The last piece of a 2 kg robot arm, to which customers bolt their grippers, over and over.

Datum: centre of the gear unit's output face; angles round the axis, z outward.
- Customer side: ISO 9409-1-31.5-4-M5, that is 40 h8 outside, 20 H7 recess, four M5 on a 31.5 circle from 45°, and a 5 H7 pin hole at 90° on that circle.
- The 40 mm diameter must stand 6 mm clear of the gear housing, which surrounds it up to z = 5 with a 41 bore.
- Gear side: 16 mm centring recess, 2 deep; M3 threads at the centre and at 0°, 180° and 270° on the 31.5 circle; a 3 mm dowel, 3 proud, at radius 12 and 20°.
- Peak loads: 23 N m tilting, 8.3 N m turning.
- Indoor air, bare hands. 300 a year.

Repeated gripper changes wear threads, so the flange is C45 steel, nickel-plated against rust. It is turned from bar. The recess, pin hole and threads are cut in one set-up, which keeps them true to each other.

The thickness is 5 mm inside the housing plus 6 clear of it: 11 mm. A 1.8 mm spigot centres it in the gear's 2 mm recess without touching the bottom.

The three outer M3 screws use the free places on the 31.5 circle, between the M5 threads. The fourth sits in the middle of the recess. All heads are sunk 3.3 mm, so the gripper's face lies flat. Tilting away from the side without a screw, 23 N m over three screws at 20 mm is about 400 N each.

The dowel only sets the angle. It enters a slot 3.02 mm wide that points at the axis, with 0.5 mm free each way, so it cannot fight the spigot.

CAD program (OpenSCAD, mm):

```openscad
// Tool flange.

$fn = 96;

FLANGE_REACH = 59;
LEAD_IN = 0.5;
PLAY = 0.03;  // pilots, off the shaft
CLEARANCE = 3.4;  // M3
DOWEL_D = 3;
DOWEL_HOLE = 3.3;
// in a slot: across it, and each way along it
DOWEL_PLAY = 0.02;
DOWEL_FLOAT = 0.5;
J6_OUTPUT = 16;
WRIST_FRONT = -24;
ADAPTER = 8;
SUNK_HEAD_D = 6;
SUNK_HEAD = 3.3;
// ISO 9409-1-31.5-4-M5
TOOL_D = 40;
TOOL_PCD = 31.5;
TOOL_RECESS_D = 20;
TOOL_RECESS = 4;
TOOL_PIN_D = 5;
TOOL_THREAD_D = 5;
TOOL_FLANGE = FLANGE_REACH + WRIST_FRONT - ADAPTER - J6_OUTPUT;
TOOL_SPIGOT_D = 16;
TOOL_SPIGOT = 2;
TOOL_SPIGOT_CHAMFER = 0.3;
TOOL_DOWEL = [12, 20];  // radius and angle
TOOL_SCREWS = [0, 180, 270];  // angles
eps = 0.01;

module polar(r, angle) {
    rotate([0, 0, angle]) translate([r, 0, 0]) rotate([0, 0, -angle]) children();
}

// Goes down from z = 0.
module hole(d, depth) {
    translate([0, 0, -depth]) cylinder(d = d, h = depth + eps);
}

module body() {
    r = (TOOL_SPIGOT_D - PLAY) / 2;
    bottom = 0.2 - TOOL_SPIGOT;
    rotate_extrude()
        polygon([
            [0, bottom],
            [r - TOOL_SPIGOT_CHAMFER, bottom],
            [r, bottom + TOOL_SPIGOT_CHAMFER],
            [r, 0],
            [TOOL_D / 2, 0],
            [TOOL_D / 2, TOOL_FLANGE - LEAD_IN],
            [TOOL_D / 2 - LEAD_IN, TOOL_FLANGE],
            [0, TOOL_FLANGE]
        ]);
}

// Goes down from z = 0, with a lead-in at its mouth.
module seat(d, depth) {
    r = d / 2;
    rotate_extrude()
        polygon([
            [0, -depth],
            [r, -depth],
            [r, -LEAD_IN],
            [r + LEAD_IN, 0],
            [r + LEAD_IN, eps],
            [0, eps]
        ]);
}

// In a back face, for the dowel that only clocks the piece: it points at the axis, so the dowel's distance from there is free.
module dowel_slot(r, angle) {
    rotate([0, 0, angle])
        translate([0, 0, -eps])
            linear_extrude(DOWEL_HOLE + eps)
                hull()
                    for (side = [-1, 1])
                        translate([r + side * DOWEL_FLOAT, 0]) circle(d = DOWEL_D + DOWEL_PLAY);
}

difference() {
    body();

    translate([0, 0, TOOL_FLANGE]) {
        // centring recess
        seat(TOOL_RECESS_D, TOOL_RECESS);

        // tool screws
        for (k = [0:3])
            polar(TOOL_PCD / 2, 45 + k * 90) hole(TOOL_THREAD_D, TOOL_FLANGE + 0.5);

        // pin hole
        polar(TOOL_PCD / 2, 90) hole(TOOL_PIN_D, TOOL_FLANGE + 0.5);

        // fixing screws and their heads
        for (angle = TOOL_SCREWS)
            polar(TOOL_PCD / 2, angle) {
                hole(CLEARANCE, TOOL_FLANGE + 0.5);
                hole(SUNK_HEAD_D, SUNK_HEAD);
            }
    }

    // centre screw and its head
    translate([0, 0, TOOL_FLANGE - TOOL_RECESS]) {
        hole(CLEARANCE, TOOL_FLANGE - TOOL_RECESS + TOOL_SPIGOT + 0.3);
        hole(SUNK_HEAD_D, SUNK_HEAD);
    }

    dowel_slot(TOOL_DOWEL[0], TOOL_DOWEL[1]);
}
```
